We need the case round a wind turbine's generator. It holds the stator and gets rid of 300 W of heat to the passing wind.

Measure from the rear face; the front face is at 152 mm. From the rear, a 143.96 mm spigot with an O-ring enters 8 mm, and a bearing shield 144.09 mm across fills 8 to 16 mm and must be stopped there. The stator is 144.2 mm across and lies from 33 to 143 mm; it must stop at 33. A second 143.96 mm spigot with an O-ring enters the front by 8.3 mm. Four M6 tie bolts pass outside on a 165 mm circle, at top, bottom and both sides.

A 6 mm drain plug sits underneath at 24 mm, and a 3 mm dowel enters the rear face by 5 mm at radius 76, 7.5° left of the top as seen from the front. Braking twists the stator with 105 N m. Range: -20 °C to 85 °C at the case. Quantity: 1,500 a year.

Heat sets the outside. A smooth 152 mm tube has only 0.07 m²; 24 fins, 5.5 mm thick and reaching 185 mm across, raise it to about 0.18 m². The fins run lengthwise and the section is constant, so it can be extruded in 6063 and sawn. The tie bolts lie in gaps between fins, about 16 mm wide at the bolt circle.

The extruded bore is 141 mm. Both ends are turned to 144 mm, which leaves a land from 16 to 33 mm that stops shield and stator.

The stator is 0.2 mm oversize and drops into the hot housing. At 150 °C the bore has grown 0.44 mm, so it goes in freely. Cold at -20 °C, the 4 mm wall is stretched to 140 MPa at most, which 6063-T6 bears.

Lead-ins at both mouths spare the O-rings, and the fins' ends are chamfered. Drain and dowel holes are drilled, and the outside is powder coated.

The model, in FreeCAD:

```python
"""Housing."""

import math
import FreeCAD as App
import Part
from FreeCAD import Vector

LEAD_IN = 1
HOUSING_X, HOUSING_L, HOUSING_D = 64, 152, 152
FINS, FIN_D, FIN_T = 24, 185, 5.5
FIN_CHAMFER_R, FIN_CHAMFER_L = 14, 8
HOUSING_BORE, SEAT_D = 141, 144
DRAIN_D = 6
DRAIN_X = 88
DRAIN_ANGLE = 270
DOWEL_L = 10
DOWEL_HOLE = 3.3
DOWEL_ANGLE = 90 + 180 / FINS
ORING_LEAD_R, ORING_LEAD_L, FIN_ROOT_R = 0.6, 1.5, 1.5
SPIGOT_L = 8
CORE_X = 97
SHIELD_RIM = 8
SEAT_RELIEF = 0.6
SEAT_RELIEF_W = 2

Z_AXIS = Vector(0, 0, 1)


def turned(corners):
    """A piece that is round about z, from half its section: (radius, z)."""
    points = [Vector(r, 0, z) for r, z in corners]
    return Part.Face(Part.makePolygon(points + points[:1])).revolve(Vector(), Z_AXIS, 360)


def polar(radius, angle):
    return Vector(radius * math.cos(math.radians(angle)), radius * math.sin(math.radians(angle)), 0)


def housing_section():
    """The outside of the housing: a circle with round-tipped fins and filleted fin roots."""
    half = FIN_T / 2
    tip_x = FIN_D / 2 - half
    # Centre of the root fillet, for a fin along x
    root_y = half + FIN_ROOT_R
    root_angle = math.degrees(math.asin(root_y / (HOUSING_D / 2 + FIN_ROOT_R)))
    root_x = polar(HOUSING_D / 2 + FIN_ROOT_R, root_angle).x
    root_mid = Vector(root_x, root_y, 0) + polar(FIN_ROOT_R, 225 + root_angle / 2)

    fin = [
        Part.Arc(polar(HOUSING_D / 2, -root_angle), Vector(root_mid.x, -root_mid.y, 0), Vector(root_x, -half, 0)),
        Part.LineSegment(Vector(root_x, -half, 0), Vector(tip_x, -half, 0)),
        Part.Arc(Vector(tip_x, -half, 0), Vector(FIN_D / 2, 0, 0), Vector(tip_x, half, 0)),
        Part.LineSegment(Vector(tip_x, half, 0), Vector(root_x, half, 0)),
        Part.Arc(Vector(root_x, half, 0), root_mid, polar(HOUSING_D / 2, root_angle)),
        Part.Arc(
            polar(HOUSING_D / 2, root_angle),
            polar(HOUSING_D / 2, 180 / FINS),
            polar(HOUSING_D / 2, 360 / FINS - root_angle),
        ),
    ]
    edges = [
        curve.toShape().rotated(Vector(), Z_AXIS, 180 / FINS + i * 360 / FINS)
        for i in range(FINS)
        for curve in fin
    ]
    return Part.Face(Part.Wire(edges))


seat, mouth, tip = SEAT_D / 2, SEAT_D / 2 + ORING_LEAD_R, FIN_D / 2
shield, stator = SPIGOT_L + SHIELD_RIM, CORE_X - HOUSING_X
bore, relief = HOUSING_BORE / 2, (SEAT_D + SEAT_RELIEF) / 2

housing = housing_section().extrude(Vector(0, 0, HOUSING_L))

# Turned seats for the rear shield and the stator, with lead-ins for the O-rings
housing = housing.cut(turned([
    (0, 0),
    (mouth, 0),
    (seat, ORING_LEAD_L),
    (seat, shield),
    (bore, shield),
    (bore, stator),
    (relief, stator),
    (relief, stator + SEAT_RELIEF_W),
    (seat, stator + SEAT_RELIEF_W),
    (seat, HOUSING_L - ORING_LEAD_L),
    (mouth, HOUSING_L),
    (0, HOUSING_L),
]))

for end, inward in ((0, 1), (HOUSING_L, -1)):
    corner = [
        (tip - FIN_CHAMFER_R, end),
        (tip + FIN_CHAMFER_R, end),
        (tip + FIN_CHAMFER_R, end + 2 * inward * FIN_CHAMFER_L),
    ]
    housing = housing.cut(turned(corner))

drain = Part.makeCylinder(DRAIN_D / 2, tip, Vector(0, 0, DRAIN_X - HOUSING_X), polar(1, DRAIN_ANGLE))
dowel = Part.makeCylinder(DOWEL_HOLE / 2, DOWEL_L / 2 + LEAD_IN, polar(HOUSING_D / 2, DOWEL_ANGLE))
housing = housing.cut(drain).cut(dowel)

result = housing
Part.show(result)
```
